We need the upright wall that passes the lift of a passenger aircraft's two rearmost fans into its hull, 30 a year. Measure x from the centreline and z from the ground. A cross spar lies on its rear face from z 727 to 803, with M8 bolts at x ±690, z 765; each fan lifts the spar by up to 1.5 kN at x ±1,200, and either may stop. Two 25.4 × 76.2 mm beams pass through at x ±442, z 539, rising 11.5° rearward, and take the load. The skins lie at z 334 and 1,332 on the centreline, and fan ducts end the wall near x ±895. Seam tapes 30 mm wide cross its edges at x ±749. An equipment tray bolts on (M6) at x ±155, z 472, and a shelf (4.2 mm tapping screws) at x ±280, z 822. On each side about ten leads and hoses, up to 18 mm thick, cross at x 135 to 395, z 600 to 675.

With one fan stopped, the spar's bolt on the running side takes 1.5 × (1,200 + 690)/1,380 = 2.05 kN. In 1.9 mm sheet that is 2,050/(8 × 1.9) = 135 MPa of bearing, even if adhesive along the spar did nothing. So one laser-cut sheet of 5052-H32 is enough, and this alloy folds and welds well.

The wall fills the hull from belly to ridge, which gives it depth between spar and beams. Tabs 22 mm long are folded forward along its edge for bonding to the skins; there are none where the seam tapes cross or above the shelf, and shallow notches clear the tapes. The beam openings are 25.7 × 78.4 mm. The extra height allows for the slope, with 0.15 mm of play a side, close enough to weld. One window a side, 295 × 140 mm with 20 mm corners, passes all the leads and hoses and leaves 27 mm of web between its top and the spar.

The part in FreeCAD (millimetres):

```python
"""Rear bay frame, lying on its rear face: x runs from the centreline, y is the height above the ground, and z points forward.
The hull and ducts are worked out as they stand, with y to the tail and z up."""

import math
import FreeCAD as App
import Part
from FreeCAD import Vector


def sin(a):
    return math.sin(math.radians(a))


def cos(a):
    return math.cos(math.radians(a))


def ring(radius, count, start=0):
    return [(radius * cos(start + 360 * k / count), radius * sin(start + 360 * k / count)) for k in range(count)]


BOTH = (-1, 1)  # left and right, front and rear, lower and upper
BOND = 0.08
SLIP = 0.15
OUTER_ROW, INNER_ROW = (1210, 1950), (1305, 1100)  # x and y of a duct's outlet
OUTLET_Z, CANT = 690, 8  # each axis leans inboard at the top
DUCT_R, DUCT_H, DUCT_T = 325, 255, 1.21
LIP_R = 30
LIP_FLANGE = 12
RING_R = 6
RING_FLANGE = 10
BARREL_H = DUCT_H - LIP_R
OUTLET_FOOT, INLET_FOOT = 400, 420  # radii at which the duct collars run out into the wing
SKIN_T = 0.91
TAPE_W = 30
WAIST_Z = 840  # upper and lower skins meet here
NOSE_Y, TAIL_Y, END_R = -2770, 2820, 10
HULL = [  # y, keel z, belly half width, wing root depth, edge x, edge y; then wing crown, cabin half width and roof z
    (-2755, 770, 130, 35, 190, -2750, 30, 130, 895),
    (-2660, 660, 330, 70, 480, -2640, 50, 300, 965),
    (-2500, 545, 580, 120, 860, -2520, 55, 450, 1015),
    (-2300, 440, 635, 165, 1290, -2450, 70, 540, 1075),
    (-2100, 360, 655, 195, 1610, -2350, 90, 580, 1175),
    (-1850, 300, 675, 200, 1750, -2010, 105, 610, 1325),
    (-1520, 268, 695, 195, 1770, -1500, 110, 660, 1590),
    (-1200, 256, 715, 195, 1765, -980, 110, 700, 1710),
    (-930, 254, 735, 195, 1610, -610, 105, 720, 1740),
    (-690, 254, 755, 195, 1250, -470, 90, 740, 1750),
    (-450, 254, 770, 195, 970, -330, 90, 760, 1750),
    (-150, 254, 770, 195, 820, -150, 90, 760, 1750),
    (300, 254, 755, 195, 805, 300, 90, 760, 1750),
    (590, 254, 735, 195, 850, 580, 90, 760, 1750),
    (790, 254, 715, 195, 1160, 640, 85, 735, 1725),
    (990, 256, 700, 195, 1600, 610, 100, 715, 1685),
    (1220, 260, 675, 195, 1780, 950, 110, 690, 1615),
    (1500, 276, 625, 195, 1760, 1550, 110, 650, 1490),
    (1800, 316, 555, 195, 1675, 2070, 105, 595, 1340),
    (2070, 405, 490, 185, 1500, 2450, 90, 530, 1210),
    (2320, 520, 420, 150, 1000, 2490, 65, 440, 1090),
    (2580, 660, 300, 90, 520, 2600, 50, 310, 985),
    (2795, 775, 130, 35, 190, 2790, 30, 130, 895),
]
LAST = len(HULL) + 1  # u counts stations along a line, from 0 at the nose
WAIST, RIDGE = 42, 84  # lines run from nose to tail, numbered up the right side from 0 at the keel
GIRTH = (0, 15, 29, 40, 49, 59, 71, 81, 90, 99, 109, 121, 131, 140, 151, 165, 180)  # where the control points lie on the round nose and tail
ROUND_FROM, ROUND_OVER = 2250, 450  # the wing roots fade into nose and tail
FLANK_Y, FLANK_RUN = 1000, 320  # between the wings the roots fade into the cabin's side
ROOT_X, ROOT_SLOPE = 940, 0.105  # the seam between wings and hull in plan
GEAR_Y = INNER_ROW[1]
SPAR_Z = 765
SPAR_H = 76.2
SPAR_W = 25.4
SPAR_CORNER = 3
SPAR_GAP = 105
SPAR_BOLT_X = 690
SPAR_TOP = SPAR_Z + SPAR_H / 2
FRAME_T = 1.9
TAB_L = 22
LOWER_TABS = range(1, 27, 2)
UPPER_TABS = range(60, 84, 2)
FRAME_OFF = SPAR_GAP + SPAR_W + FRAME_T / 2  # a frame lies against each spar
BAY_FRAME_Y = OUTER_ROW[1] - FRAME_OFF
WINDOW_R = 20
KEEL_X = 455
KEEL_Z = (345, 440)
BOOM_RISE = 11.5
CABLE_WINDOW = (110, 405, 560, 700)
SHELF_X = 560
SHELF_T = 1.21
SHELF_LIP = 35
SHELF_LIP_SCREWS = (-280, 280)
SHELF_Z = SPAR_TOP + SHELF_T
TRAY_Z = 450
TRAY_BOLT = (155, 22)


def other_side(p):
    return Vector(-p.x, p.y, p.z)


def fan_place(x, y):
    """A duct's frame: origin in its outlet, z along the fan's axis, x outboard."""
    return App.Placement(Vector(x, y, OUTLET_Z), App.Rotation(Vector(0, 1, 0), -CANT))


def oval(y, keel, edge_x, edge_y, roof):
    """Control points of half a round section, from keel to roof."""
    slim = min(WAIST_Z - keel, roof - WAIST_Z)
    depth = lambda a: slim + abs(cos(a)) ** 0.5 * ((WAIST_Z - keel if a < 90 else roof - WAIST_Z) - slim)
    return [Vector(edge_x * sin(a), y + (edge_y - y) * sin(a) ** 2, WAIST_Z - cos(a) * depth(a)) for a in GIRTH]


def station(y, keel, belly, under, edge_x, edge_y, crown, cabin, roof):
    """Control points of half a section: belly, wing underside, edge, wing top, cabin."""
    low, high, root, sill = WAIST_Z - under, WAIST_Z + 0.4 * crown, 1.03 * belly, 1.02 * cabin
    flank = max(0, 1 - (edge_x - sill) / FLANK_RUN) if abs(y) < FLANK_Y else 0
    wing = lambda x, f, z: Vector(x + (edge_x - x) * f, y + (edge_y - y) * f, z)
    points = [
        *(Vector(f * belly, y, keel + g * (low - keel)) for f, g in ((0, 0), (0.42, 0.04), (0.82, 0.17), (0.98, 0.58))),
        *(wing(root, f, low + g * under) for f, g in ((0, 0), (0.33, 0.27), (0.8, 0.7), (1, 0.8), (1, 1), (1, 1.2))),
        wing(sill, 0.88, WAIST_Z + crown), wing(sill, 0.35, WAIST_Z + 0.8 * crown * (1 + flank)), wing(sill, 0, high + 1.9 * crown * flank),
        *(Vector(f * cabin, y, high + g * (roof - high)) for f, g in ((0.97, 0.4), (0.86, 0.92), (0.42, 1), (0, 1))),
    ]
    fade = min(max((abs(y) - ROUND_FROM) / ROUND_OVER, 0), 1)
    return [p * (1 - fade) + q * fade for p, q in zip(points, oval(y, keel, edge_x, edge_y, roof))]


def hull_lines():
    """Control points of each line, taken round the stations."""
    def girth(points):
        poles = [*map(other_side, points[:0:-1]), *points]
        spans = len(poles) - 3
        half = Part.BSplineCurve()
        half.buildFromPolesMultsKnots(poles, [4] + [1] * (spans - 1) + [4], [float(k) for k in range(spans + 1)], False, 3)
        return [half.value(spans * (1 + k / WAIST) / 2) for k in range(WAIST + 1)]

    end = lambda y: oval(y, WAIST_Z - END_R, END_R, y, WAIST_Z + END_R)
    rows = [girth(s[:9]) + girth(s[:7:-1])[-2::-1] for s in (end(NOSE_Y), *(station(*row) for row in HULL), end(TAIL_Y))]
    return [[line[0] * 2 - line[1], *line, line[-1] * 2 - line[-2]] for line in zip(*rows)]


HULL_LINES = hull_lines()


def batten(j, u):
    """The point of line j at u: a cubic B-spline. Lines under 0 or over RIDGE lie on the left."""
    if not 0 <= j <= RIDGE:
        return other_side(batten(-j if j < 0 else 2 * RIDGE - j, u))
    k = min(max(math.floor(u), 0), LAST - 1)
    t = u - k
    weights = ((1 - t) ** 3, 3 * t**3 - 6 * t * t + 4, 3 * t * (1 + t - t * t) + 1, t**3)
    return sum((pole * (w / 6) for w, pole in zip(weights, HULL_LINES[j][k : k + 4])), Vector())


def hull_point(j, u, out=0.0):
    """A point on a line or midway between two, so far outside the hull."""
    if j % 1:
        return (hull_point(math.floor(j), u, out) + hull_point(math.ceil(j), u, out)) * 0.5
    j = int(j)
    if not out:
        return batten(j, u)
    normal = (batten(j, u + 0.001) - batten(j, u - 0.001)).cross(batten(j + 1, u) - batten(j - 1, u))
    return batten(j, u) + normal * (out / normal.Length)


def u_at(y, j=0):
    low, high = 0.0, float(LAST)
    for _ in range(20):
        u = (low + high) / 2
        low, high = (u, high) if sum(batten(k, u).y for k in (math.floor(j), math.ceil(j))) < 2 * y else (low, u)
    return low


def spline(points, parameters, periodic=False):
    curve = Part.BSplineCurve()
    curve.interpolate(Points=points, PeriodicFlag=periodic, Parameters=[float(p) for p in parameters])
    return curve


def fair_surface(way):
    """The right side's lower (-1) or upper (1) surface."""
    js = range(WAIST + 1) if way < 0 else range(WAIST, RIDGE + 1)
    sections = [Part.Wire([spline([batten(j, k / 2) for j in js], js).toShape()]) for k in range(2 * LAST + 1)]
    return Part.makeLoft(sections, False, False, False, 8).Faces[0].Surface


def collar(way, x, y, spokes=36, steps=7):
    """Rings of the blend from a flat land at a duct's outlet (-1) or inlet (1) toward the wing."""
    place = fan_place(x, y)
    axis = place.Rotation.multVec(Vector(0, 0, 1))
    surface = fair_surface(way)
    land, level, foot, pulls = (DUCT_R + RING_R + RING_FLANGE + 1, SKIN_T, OUTLET_FOOT, (14, 34)) if way < 0 else (DUCT_R + LIP_R + LIP_FLANGE + 1, DUCT_H - DUCT_T - BOND - SKIN_T, INLET_FOOT, (22, 22))
    grid = []
    for dx, dy in ring(1, spokes):
        out = place.Rotation.multVec(Vector(dx, dy, 0))
        start = place.multVec(Vector(0, 0, level)) + out * land
        below = start + out * (foot - land)
        hits = Part.Line(below, below + axis).intersectCS(surface)[0]
        end = min((Vector(p.X, p.Y, p.Z) for p in hits), key=lambda p: p.dot(axis))
        normal = surface.normal(*surface.parameter(end))
        slope = out - axis * (out.dot(normal) / axis.dot(normal))
        spoke = Part.BezierCurve()
        spoke.setPoles([start, start + out * pulls[0], end - slope * pulls[1], end])
        grid.append([spoke.value(i / steps) for i in range(steps)])
    return [spline([spoke[i] for spoke in grid], range(spokes + 1), True) for i in range(steps)]


def root_x(y):
    return ROOT_X - ROOT_SLOPE * abs(y)


def hull_section(y, t, first, last):
    """Corners (x, z) of a plate, t thick, that fits the hull's right side at y between two lines."""
    def corner(j):
        u = u_at(y, j)
        narrow_side = math.copysign(t / 2, (hull_point(j, u, 1.0) - hull_point(j, u)).y)
        p = hull_point(j, u_at(y + narrow_side, j), -BOND)
        return p.x, p.z

    return [corner(k / 2) for k in range(2 * first, 2 * last + 1)]


def read_off(line, a):
    """Where a line of (a, b) corners, or its nearest end drawn on, has that a."""
    (a0, b0), (a1, b1) = min(zip(line, line[1:]), key=lambda pair: abs(2 * a - pair[0][0] - pair[1][0]) - abs(pair[1][0] - pair[0][0]))
    return b0 + (b1 - b0) * (a - a0) / (a1 - a0)


def out_to_duct(y, way, first):
    """A frame's lower (-1) or upper (1) edge, from a line of the hull along wing root and collar to the duct."""
    row = OUTER_ROW
    to_duct, foot = fan_place(*row).inverse(), OUTLET_FOOT if way < 0 else INLET_FOOT
    hoops = collar(way, *row)[::-1]

    def radius(p):
        local = to_duct.multVec(p)
        return math.hypot(local.x, local.y)

    def skin(y, t):
        return [(x, z) for x, z in hull_section(y, t, *sorted((first, WAIST + 10 * way)))[::-way] if x < row[0] - SPAR_GAP]

    def on_collar(y):
        section = skin(y, 0)
        start = tuple(read_off([(radius(Vector(p[0], y, p[1])), p[k]) for p in section], foot) for k in range(2))
        points = [hoop.value(hoop.LastParameter * (0.5 - math.asin((y - row[1]) / radius(hoop.value(0))) / math.tau)) for hoop in hoops]
        return [start, *((p.x, p.z - way * BOND / 2) for p in points)]

    faces = [on_collar(y + side * FRAME_T / 2) for side in BOTH]
    edge = [(x, way * min(way * read_off(face, x) for face in faces)) for x, _ in sorted(faces[0] + faces[1])]
    return [p for p in skin(y, FRAME_T) if p[0] < edge[0][0] - 1] + edge


def both_sides(half):
    return [*half, *((-x, z) for x, z in half[::-1] if x > 1)]


def outline(points):
    return Part.Face(Part.makePolygon([*points, points[0]]))


def window(x0, x1, z0, z1, r=WINDOW_R):
    corners = [(x1 - r, z0 + r, -90), (x1 - r, z1 - r, 0), (x0 + r, z1 - r, 90), (x0 + r, z0 + r, 180)]
    bends = [[Vector(x + r * cos(a), z + r * sin(a), 0) for a in (start, start + 45, start + 90)] for x, z, start in corners]
    edges = []
    for bend, following in zip(bends, bends[1:] + bends[:1]):
        edges += [Part.Arc(*bend).toShape(), Part.LineSegment(bend[2], following[0]).toShape()]
    return Part.Face(Part.Wire(edges))


def hole(x, z, d):
    return Part.Face(Part.Wire([Part.Circle(Vector(x, z, 0), Vector(0, 0, 1), d / 2).toShape()]))


SPAR_BOLTS = [(side * SPAR_BOLT_X, SPAR_Z) for side in BOTH]
TRAY_BOLTS = [(side * TRAY_BOLT[0], TRAY_Z + TRAY_BOLT[1]) for side in BOTH]
LIP_SCREWS = [(x, SHELF_Z + SHELF_LIP / 2) for x in SHELF_LIP_SCREWS]
CABLE_WINDOWS = [(x0, x1, z0, z1) for x0, x1, z0, z1 in (CABLE_WINDOW, (-CABLE_WINDOW[1], -CABLE_WINDOW[0], *CABLE_WINDOW[2:]))]


def bend_radius(t):
    return math.ceil(1.25 * t)


def bonding_tab(y, t, j):
    """The tab between lines j and j + 1 of a plate that stands at y, bent forward to lie on the skin, and the relief it needs in the plate.
    It is dressed to the panel, and paste adhesive fills what is left."""
    a, _, b = (Vector(x, z, 0) for x, z in hull_section(y, 0, j, j + 1))
    middle, width = (a + b) * 0.5, math.floor((b - a).length if hasattr(b - a, "length") else (b - a).Length)
    run = (b - a).normalize()
    outward = Vector(run.y, -run.x, 0)

    def room(off):
        corners = [Vector(x, z, 0) - middle for x, z in hull_section(y - off, 0, j - 2, j + 3)]
        section = [(p.dot(run), p.dot(outward)) for p in corners]
        return min(read_off(section, k * width / 4) for k in range(-2, 3))

    rooms = {off: room(off) for off in (t, TAB_L / 2, TAB_L + t)}
    slope = (rooms[TAB_L + t] - rooms[t]) / TAB_L
    stretch = math.hypot(1, slope)
    knee = min(u - slope * off for off, u in rooms.items()) - t / 2 * stretch
    inner = bend_radius(t)
    outer = inner + t
    bend = knee - (inner + t / 2) * (stretch - slope)
    root = bend - t

    def spot(u, v, w=-width / 2):
        return middle + outward * u + Vector(0, 0, v) + run * w

    turn = math.degrees(math.acos(slope / stretch))

    def on_bend(r, a):
        return spot(bend + r * sin(a), outer - r * cos(a))

    nu, nv = t / 2 / stretch, -slope * t / 2 / stretch
    tip_u, tip_v = knee + slope * TAB_L, t / 2 + TAB_L
    tip_out, tip_in = spot(tip_u + nu, tip_v + nv), spot(tip_u - nu, tip_v - nv)
    profile = [
        Part.LineSegment(spot(root, 0), on_bend(outer, 0)),
        Part.Arc(on_bend(outer, 0), on_bend(outer, turn / 2), on_bend(outer, turn)),
        Part.LineSegment(on_bend(outer, turn), tip_out),
        Part.LineSegment(tip_out, tip_in),
        Part.LineSegment(tip_in, on_bend(inner, turn)),
        Part.Arc(on_bend(inner, turn), on_bend(inner, turn / 2), on_bend(inner, 0)),
        Part.LineSegment(on_bend(inner, 0), spot(root, t)),
        Part.LineSegment(spot(root, t), spot(root, 0)),
    ]
    leaf = Part.Face(Part.Wire([c.toShape() for c in profile])).extrude(run * width)
    reach = width / 2 + t
    relief = outline([spot(root, 0, -reach), spot(TAB_L / 2, 0, -reach), spot(TAB_L / 2, 0, reach), spot(root, 0, reach)])
    return leaf, relief


def with_left(shapes):
    return shapes + [shape.mirror(Vector(0, 0, 0), Vector(1, 0, 0)) for shape in shapes]


def tape_notch(edge, x):
    """Clears a seam tape that crosses a plate's edge at x, on the right side."""
    a, b = (Vector(end, read_off(sorted(edge), end), 0) for end in (x - TAPE_W / 2, x + TAPE_W / 2))
    r = 4
    way = (b - a).normalize() * r
    across = Vector(-way.y, way.x, 0)
    return Part.Face(Part.Wire([
        Part.LineSegment(a - across, b - across).toShape(),
        Part.Arc(b - across, b + way, b + across).toShape(),
        Part.LineSegment(b + across, a + across).toShape(),
        Part.Arc(a + across, a - way, a - across).toShape(),
    ]))


# The frame reaches from duct to duct and fills the hull
y = BAY_FRAME_Y
bottom, top = out_to_duct(y, -1, 0), out_to_duct(y, 1, RIDGE)[::-1]
beside_lip = (bottom[-1][0] - BARREL_H * sin(CANT), bottom[-1][1] + BARREL_H * cos(CANT))

rise = sin(BOOM_RISE) / cos(BOOM_RISE)
boom_x, boom_z = KEEL_X - SPAR_W / 2, sum(KEEL_Z) / 2 + (y - GEAR_Y) * rise
boom_w, boom_h = SPAR_W + 2 * SLIP, SPAR_H / cos(BOOM_RISE) + FRAME_T * rise + 2 * SLIP
beam = window(boom_x - boom_w / 2, boom_x + boom_w / 2, boom_z - boom_h / 2, boom_z + boom_h / 2, SPAR_CORNER)


def has_tab(j):
    """No tab lies on the wing root's tape or on a collar, beside a boom, or in the way of a shelf."""
    a, middle, b = hull_section(y, 0, j, j + 1)
    x0, x1 = sorted((a[0], b[0]))
    inmost = 0 if j < WAIST else max(top[-1][0], SHELF_X + TAB_L / 2)
    if not inmost < x0 or not x1 < OUTER_ROW[0] - OUTLET_FOOT or x0 - TAPE_W < root_x(y) < x1 + TAPE_W:
        return False
    return beam.distToShape(Part.Vertex(middle[0], middle[1], 0))[0] > TAB_L


tabs = [bonding_tab(y, FRAME_T, j) for j in (*LOWER_TABS, *UPPER_TABS) if has_tab(j)]
leaves = with_left([leaf for leaf, _ in tabs])
reliefs = with_left([relief for _, relief in tabs])
cutouts = [
    *with_left([beam, *(tape_notch(edge, root_x(y)) for edge in (bottom, top))]),
    *(window(*sizes) for sizes in CABLE_WINDOWS),
]
holes = [hole(x, z, d) for places, d in ((SPAR_BOLTS, 8.5), (TRAY_BOLTS, 6.6), (LIP_SCREWS, 3.3)) for x, z in places]

web = outline([Vector(x, z, 0) for x, z in both_sides([*bottom, beside_lip, *top])])
web = web.cut(reliefs + cutouts + holes)
plate = max(web.Faces, key=lambda face: face.Area).extrude(Vector(0, 0, FRAME_T))

result = plate.fuse(leaves).removeSplitter()
Part.show(result)
```
